Three planet gears run on pins that stick out of a carrier plate. Support the pins' free ends, and hold the gears in place along them.

Measure from the plate's face. The plate is 30 mm across. The pins are 4 mm, hardened, on a 22.5 mm circle, and end at 10.5 mm. Each planet is 14.45 mm over its teeth and 6.9 mm wide, between two washers of 9 × 0.5 mm, and wants 0.1 mm of end play. The sun gear, 9.95 mm across, is pushed in through your part at assembly. A fixed ring gear surrounds it all, its teeth reaching in to 35 mm. The next still part is at 11.5 mm.

The worst torque on the carrier is 7.3 N m, either way, which puts 216 N on each pin. It runs greased at 2,600 r/min. 350 a year.

Pins held at one end would tilt under 216 N and load the teeth on one side. A second cheek, 2.5 mm thick and 30 mm across, grips the far ends and ties them together. Its posts only butt on the plate, so it can't be counted on to pass torque, and the plate's end of each pin carries the whole 216 N. What the cheek does is keep the ends from tilting: that about halves the lean, to some 0.002 mm over a planet's width. With the load 4 mm from the plate and the cheek at 8 mm, the pin bends at the plate with 216 × 4 − 216 × 4² / (2 × 8) = 648 N mm, or 103 MPa in a 4 mm pin, which is little for hardened steel.

End play depends on the distance from cheek to plate. I make the distance pieces part of the cheek: three posts, 8 mm high, which is 6.9 mm of planet, two 0.5 mm washers and 0.1 mm of play. Nothing needs shimming.

It is turned as a cup in C45, and the wall between 22 and 30 mm is milled away in three 15.5 mm rooms, which clear the planets by 0.5 mm. What remains is the posts.

The pin holes are reamed for a press fit and lie within a 0.012 mm position zone, so that the planets share the load. A 13 mm centre hole lets the sun through and still leaves the washers their full land on the inner side.

CAD program (OpenSCAD, mm):

```openscad
// Carrier ring. Its three posts seat on the carrier, and so set the planets' end play; z = 0 is the washers' face.

$fn = 96;

PIN_PRESS = 0.02;
EDGE = 0.3;
MODULE = 0.5;
SUN_TEETH = 18;
PLANET_TEETH = 27;
PLANETS = 3;
RING_W = 8;
CARRIER_D = 30;
CARRIER_RING = 2.5;
CARRIER_RING_BORE = 13;
POST_BORE = 22;
PLANET_ROOM = 15.5;
PLANET_PIN_D = 4;
PLANET_R = MODULE * (SUN_TEETH + PLANET_TEETH) / 2;
eps = 0.01;

module half_section() {
    polygon([
        [CARRIER_RING_BORE / 2, 0],
        [POST_BORE / 2, 0],
        [POST_BORE / 2, -RING_W],
        [CARRIER_D / 2, -RING_W],
        [CARRIER_D / 2, CARRIER_RING - EDGE],
        [CARRIER_D / 2 - EDGE, CARRIER_RING],
        [CARRIER_RING_BORE / 2, CARRIER_RING]
    ]);
}

module on_circle(d, n) {
    for (k = [0 : n - 1])
        rotate([0, 0, k * 360 / n])
            translate([d / 2, 0, 0])
                children();
}

module cheek() {
    difference() {
        rotate_extrude() half_section();
        on_circle(2 * PLANET_R, PLANETS) {
            translate([0, 0, -RING_W - eps])
                cylinder(d = PLANET_ROOM, h = RING_W + eps);
        }
        on_circle(2 * PLANET_R, PLANETS) {
            translate([0, 0, -1])
                cylinder(d = PLANET_PIN_D - PIN_PRESS, h = CARRIER_RING + 2);
        }
    }
}

cheek();
```
